Inside a painting robot's forearm this shaft carries the motion of the bend axis from a gear at the elbow to a gear at the wrist, at 2.5 N·m rated and 8 N·m peak, 1,500 rpm in normal use and 2,500 rpm at most. From its rear end, a bearing 17 × 30 × 7 sits at 0 to 7 mm, a gear of 17 mm bore at 7 to 20 mm, a second such gear at 882 to 895 mm and the front bearing at 895 to 902 mm; both gears take 5 × 3 × 10 keys. It runs inside another rotating tube of 23 mm bore, its rear gear and bearing must go on by hand inside the elbow, and 200 are needed a year.

Whirling decides this shaft, not strength. Between bearing centres it spans 895 mm, and the tube round it leaves little room. At 20 mm outside and 10 mm bore the first critical speed is about 3,400 rpm, against 2,500 rpm at most. A solid 20 mm bar would come down to about 3,000 rpm. The radial gap to the outer tube is 1.5 mm.

Cold-drawn 42CrMo4 tube gives the body without turning its full length. It must first be straightened to a bow of 0.2 mm at most. As drawn it can be out by 1 mm or more over this length, and at 2,500 rpm a bow grows 1/(1 − (2,500/3,400)²) = 2.2 times, so the shaft would strike the outer tube. Only the ends are machined, to 17 mm journals 20 mm long, whose shoulders locate the gears. The key seats are 1.9 mm deep and leave 1.6 mm of wall. At 8 N·m the shear there is about 8,000/(2 × 143 × 1.6) = 17 MPa, which is low for this steel.

The rear journal is ground 0.02 mm under size, so gear and bearing slide on by hand. The front one is 0.01 mm over, for a light press on the bench.

The model, in build123d:

```python
"""Bend tube."""

import math
from collections import namedtuple
from itertools import accumulate
from build123d import *

LEAD_IN = 0.5  # chamfer of seats and shaft ends
K5 = 0.01
PUSH = 0.02  # what is pushed home by hand is so much under its bore
FOREARM_L = 1100
Key = namedtuple("Key", "w h length sunk")  # DIN 6885; the low ones to part 3
KEY_TUBE = Key(5, 3, 10, 1.9)
Bearing = namedtuple("Bearing", "d od b")
B6903 = Bearing(17, 30, 7)
SPLIT_X = -104
TUBE_GEAR_B = 10
GEAR_GAP = 6
BEND_GEAR_X = SPLIT_X + 3  # rear face of the rear gear's teeth; its hub reaches 3 mm further back
HUB_NOSE = -351
FRONT_TWIST_X = HUB_NOSE + GEAR_GAP  # rear face of the teeth on the outer tube's front gear, which stands behind this shaft's
FRONT_BEND_X = FRONT_TWIST_X + TUBE_GEAR_B + GEAR_GAP
BEND_GEAR_L = TUBE_GEAR_B + 3
BEND_TUBE = (20, 10, 17)
Turned = namedtuple("Turned", "outside inside grooves", defaults=((), ()))
BEND_TUBE_X = (SPLIT_X - B6903.b, BEND_GEAR_X + TUBE_GEAR_B, FOREARM_L + FRONT_BEND_X, FOREARM_L + FRONT_BEND_X + BEND_GEAR_L + B6903.b)


def tube(sizes, ends, rear, grooves=()):
    """rear: what its rear journal has over its size."""
    (od, bore, journal), (a, b, c, d) = sizes, ends
    return Turned([(journal + rear, b - a), (od, c - b), (journal + K5, d - c)], [(bore, d - a)], grooves)


BEND_SHAFT = tube(BEND_TUBE, BEND_TUBE_X, -PUSH)
BEND_KEYS = (13.5, BEND_TUBE_X[3] - BEND_TUBE_X[0] - 13.5)


def outline(corners):
    """A face from corners (x, y) or (x, y, radius)."""
    runs = []
    for before, corner, after in zip([corners[-1], *corners], corners, [*corners[1:], corners[0]]):
        at, radius = Vector(corner[:2]), corner[2] if len(corner) > 2 else 0
        back, on = (Vector(before[:2]) - at).normalized(), (Vector(after[:2]) - at).normalized()
        half = math.radians(back.get_angle(on)) / 2
        reach, sag = radius / math.tan(half), radius / math.sin(half) - radius
        runs.append([at + back * reach, at + (back + on).normalized() * sag, at + on * reach] if radius else [at])
    edges = []
    for run, following in zip(runs, [*runs[1:], runs[0]]):
        if len(run) == 3:
            edges.append(Edge.make_three_point_arc(*run))
        if (following[0] - run[-1]).length > 1e-6:
            edges.append(Edge.make_line(run[-1], following[0]))
    face = Face(Wire(edges))
    return face if face.normal_at().Z > 0 else -face


def oblong(x0, x1, y0, y1, radius=0):
    return outline([(x0, y0, radius), (x1, y0, radius), (x1, y1, radius), (x0, y1, radius)])


def flank(steps, outward):
    """Corners (radius, z) along a turned outside (1) or bore (-1), with a chamfer on each edge that stands out."""
    ends = [0, *accumulate(length for _, length in steps)]
    radii = [-outward * math.inf, *(d / 2 for d, _ in steps), -outward * math.inf]
    corners = []
    for k in range(len(steps)):
        r, small = radii[k + 1], LEAD_IN if steps[k][1] > 1.5 else 0
        first, last = (small if r and outward * (r - other) > LEAD_IN else 0 for other in (radii[k], radii[k + 2]))
        corners += [(r - outward * first, ends[k]), (r, ends[k] + first)] if first else [(r, ends[k])]
        corners += [(r, ends[k + 1] - last), (r - outward * last, ends[k + 1])] if last else [(r, ends[k + 1])]
    return corners


def turn(piece):
    """Revolves a turned piece into the part being built."""
    outside = flank(piece.outside, 1)
    inside = flank(piece.inside, -1) if piece.inside else [(0, 0), (0, outside[-1][1])]
    revolve(Plane.XZ * outline(outside + inside[::-1]), Axis.Z)
    for d, z, width in piece.grooves:
        revolve(Plane.XZ * oblong(d / 2, d / 2 + 3, z, z + width), Axis.Z, mode=Mode.SUBTRACT)


def key_place(d, key, z):
    return Pos(d / 2 - key.sunk, 0, z) * Rot(0, 90, 0)


def key_seats(d, key, *middles):
    """Mills a shaft on its +x side."""
    for z in middles:
        extrude(key_place(d, key, z) * oblong(-key.length / 2, key.length / 2, -key.w / 2, key.w / 2, key.w / 2), amount=key.h, mode=Mode.SUBTRACT)


def keyed_shaft(blank, key, *middles):
    with BuildPart() as shaft:
        turn(blank)
        key_seats(round(blank.outside[0][0]), key, *middles)
    return shaft.part


result = keyed_shaft(BEND_SHAFT, KEY_TUBE, *BEND_KEYS)
```
